If the controller fails, a robot's turret must be stopped mechanically: one peg on the base, one under the turret, both 173 mm from the turning axis. One design should serve both places.

Heights are from the top of a 19 mm steel bar on the base.
- Base: the bar has a 22.5 mm hole. Under it the iron is bored 22 mm H7, from −19 to −52.
- Turret: its underside is at +41, with a blind socket of 22 mm H7, 46 mm deep.
- The working range of ±155 degrees must stay free.
- The drive can push with 2,390 N m against the stop, and must leave the pegs unbent. A crash at full speed may bend one, which is then replaced with the turret lifted off.
- 600 pegs a year.

The push is 2,390/0.173 = 13.8 kN. Each peg has a head 25 mm across and 30 long. In the 41 mm gap the heads overlap by 19 mm and leave 11 mm to the opposite face. They meet at about 172 degrees, clear of the working range.

The force acts 20.5 mm from the turret's face. On the 22 mm shank that is 283 N m, or 270 MPa. The base's peg is worse off until the bar backs it: its lever to the iron is 39.5 mm, which gives 520 MPa. Quenched and tempered 42CrMo4 yields at about 750 MPa, so both stay straight; a mild steel would not.

The shank is 45 mm long. That fits the turret's socket, and reaches 26 mm into the iron under the bar. It is turned to 22.04 mm and pressed in, so it needs no screw. The head bears on the face round the hole and sets the depth. An M12 thread in its end lets a puller draw the peg out of either place. The base's iron holds it with up to 27 kN, for which an M8 screw of class 12.9 would do: it bears 35 kN. For the turret's peg an M8 is too weak: at the full 0.04 mm of interference the socket presses on the shank with some 130 MPa and holds it with 40 to 47 kN. An M12 bears 82 kN. A crash bends the base's peg first: on nearly twice the lever, it folds at 34 kN (750 MPa x 22³/6 = 1,330 N m, on 39.5 mm), which stresses the turret's to only 660 MPa. At that force the 330 J of a crash at full speed are spent in 10 mm at the heads, before the bar, which can swing by over 5 mm at the peg, backs it firmly. But as it leans, the heads touch only at the tip of the turret's peg, 30 mm from the root of either, and both are bent alike. The turret's may then yield too, which is one peg more than the brief allows, so after a crash both are replaced.

The model, in build123d:

```python
"""Stop peg."""

import math
from collections import namedtuple
from build123d import *

PRESS = 0.02  # interference of the shank in its bore, on the radius
LEAD = 0.6  # chamfer of the head's edges; the shank's lead-in has its own
PITCH = {3: 0.5, 4: 0.7, 5: 0.8, 6: 1, 8: 1.25, 10: 1.5, 12: 1.75}
TAP_DRILL = {3: 2.5, 4: 3.3, 5: 4.2, 6: 5, 8: 6.8, 10: 8.5, 12: 10.2}
POINT = math.tan(math.radians(31))  # a 118 degree drill's point, per mm of radius
Seat = namedtuple("Seat", "name plane d start depth lead", defaults=[0])
Pocket = namedtuple("Pocket", "name plane x0 x1 half r start depth")
Groove = namedtuple("Groove", "inner outer z0 z1 plane", defaults=[Plane.XY])  # about the plane's normal
Holes = namedtuple("Holes", "name plane spots kind d depth pitch deep", defaults=[None, None])


def up(z, x=0, y=0):
    return Plane((x, y, z), (1, 0, 0), (0, 0, 1))


def outline(*points):
    """A face through corners (x, y), or (x, y, radius) for a round one."""
    ends = []
    for k, point in enumerate(points):
        here = Vector(point[:2])
        a, b = ((Vector(points[(k + step) % len(points)][:2]) - here).normalized() for step in (-1, 1))
        r, half = (point[2] if len(point) > 2 else 0), math.radians(a.get_angle(b)) / 2
        ends.append((here + a * (r / math.tan(half)), here + (a + b).normalized() * (r / math.sin(half) - r),
            here + b * (r / math.tan(half))) if r else (here, None, here))
    edges = []
    for (a, middle, b), following in zip(ends, ends[1:] + ends[:1]):
        if middle is not None:
            edges.append(Edge.make_three_point_arc(a, middle, b))
        if (following[0] - b).length > 1e-6:
            edges.append(Edge.make_line(b, following[0]))
    return Face(Wire(edges))


def oblong(x0, x1, y0, y1, r=0):
    return outline((x0, y0, r), (x1, y0, r), (x1, y1, r), (x0, y1, r))


def oval(x0, x1, r):
    """Half circles about x0 and x1, joined by straight sides."""
    return Face(Wire([Edge.make_line((x0, -r), (x1, -r)), Edge.make_three_point_arc((x1, -r), (x1 + r, 0), (x1, r)), Edge.make_line((x1, r), (x0, r)),
        Edge.make_three_point_arc((x0, r), (x0 - r, 0), (x0, -r))]))


def drafted(face, plane, a, b, draft):
    """The face drawn out from a to b along the plane's normal, and narrowing by the draft as it goes."""
    way = plane.z_dir * math.copysign(1, b - a)
    solid = Solid.extrude(plane.offset(a) * face, way * abs(b - a))
    return solid.draft([f for f in solid.faces() if abs(f.normal_at().dot(way)) < 0.5], Plane(plane.offset(a).origin, z_dir=way), draft) if draft else solid


def prism(face, plane, a, b, round_a=0, round_b=0, draft=0):
    """The face drawn out from a to b along the plane's normal, with the rim of either end rounded."""
    solid = drafted(face, plane, a, b, draft)
    for level, r in ((a, round_a), (b, round_b)):
        if r:
            solid = solid.fillet(r, [e for e in solid.edges() if all(abs(plane.to_local_coords(e @ t).Z - level) < 1e-4 for t in (0, 0.5))])
    return solid


def spun(*points):
    """A half section (radius, z), turned about z."""
    return Solid.revolve(Plane.XZ * outline(*points), 360, Axis.Z)


def stepped(outside, inside=(), edge=LEAD):
    """A turned piece from rows (diameter, from z, to z), bottom up, with its outer corners chamfered."""
    return spun(*half_section(outside, inside, edge))


def ring(inner, outer, z0, z1):
    return stepped([(outer, z0, z1)], [(inner, z0, z1)], 0)


def flank(rows, way, edge):
    """The corners (radius, z) of the outside (way = 1) or the bore (way = -1), bottom up. A row's fourth number is a chamfer of its own."""
    points = []
    for k, (d, z0, z1, *own) in enumerate(rows):
        for z, other, sign in ((z0, k - 1, 1), (z1, k + 1, -1)):
            step = way * (d - rows[other][0]) / 2 if 0 <= other < len(rows) else 99
            c = min(own[0] if own else edge, step / 2)
            points += [(d / 2 - way * c, z), (d / 2, z + sign * c)][::sign] if c > 0 else [(d / 2, z)]
    return points


def half_section(outside, inside, edge):
    low, high = outside[0][1], outside[-1][2]
    bore = flank(inside, -1, edge) if inside else [(0, low), (0, high)]
    return [*flank(outside, 1, edge), *bore[::-1]]


def remove(*solids):
    add(list(solids), mode=Mode.SUBTRACT)


def rounded_pocket(p):
    return oval(p.x0 + p.r, p.x1 - p.r, p.r) if p.r == p.half else oblong(p.x0, p.x1, -p.half, p.half, p.r)


def tap_drill(h):
    return TAP_DRILL[h.d] if not h.pitch else h.d - h.pitch


def drilled_depth(h):
    """How deep the drill's full diameter goes under a blind thread or a blind reamed hole."""
    return h.deep or h.depth + (3 * (h.pitch or PITCH[h.d]) if h.kind == "tap" else 1.5)


def cutters(feature):
    f = feature
    if isinstance(f, Seat):
        r = f.d / 2
        mouth = [(r, -f.start - f.lead), (r + f.lead, -f.start)] if f.lead else [(r, -f.start)]
        return [spun((0, -f.depth), (r, -f.depth), *mouth, (0, -f.start)).moved(f.plane.location)]
    if isinstance(f, Groove):
        return [ring(*f[:4]).moved(f.plane.location)]
    if isinstance(f, Pocket):
        return [prism(rounded_pocket(f), f.plane, -f.depth, -f.start)]
    r, bottom = f.d / 2, [(0, -f.depth)]
    if f.kind in ("tap", "ream"):
        core, deep = (tap_drill(f) / 2 if f.kind == "tap" else r - 0.1), drilled_depth(f)
        bottom = [(0, -deep - core * POINT), (core, -deep), (core, -f.depth)]
    elif f.kind == "blind":
        bottom = [(0, -f.depth - r * POINT)]
    hole = spun(*bottom, (r, -f.depth), (r, 0), (0, 0))
    return [hole.moved(f.plane.location * Pos(x, y)) for x, y in f.spots]


def machine(features):
    """Takes seats, pockets, grooves and holes out of the piece that is being built."""
    for feature in features:
        remove(*cutters(feature))


PEG_D, PEG_SHANK, PEG_HEAD = 22, 45, (25, 30)
PEG_ROWS = [(PEG_D + 2 * PRESS, -PEG_SHANK, 0, 1), (PEG_HEAD[0], 0, PEG_HEAD[1])], []
PEG_THREAD = Holes("puller thread", up(PEG_HEAD[1]), [(0, 0)], "tap", 12, 12)  # the turret's socket holds the shank with up to 47 kN
rows = PEG_ROWS
features = [PEG_THREAD]

with BuildPart() as piece:
    add(stepped(*rows))
    machine(features)

result = piece.part
```
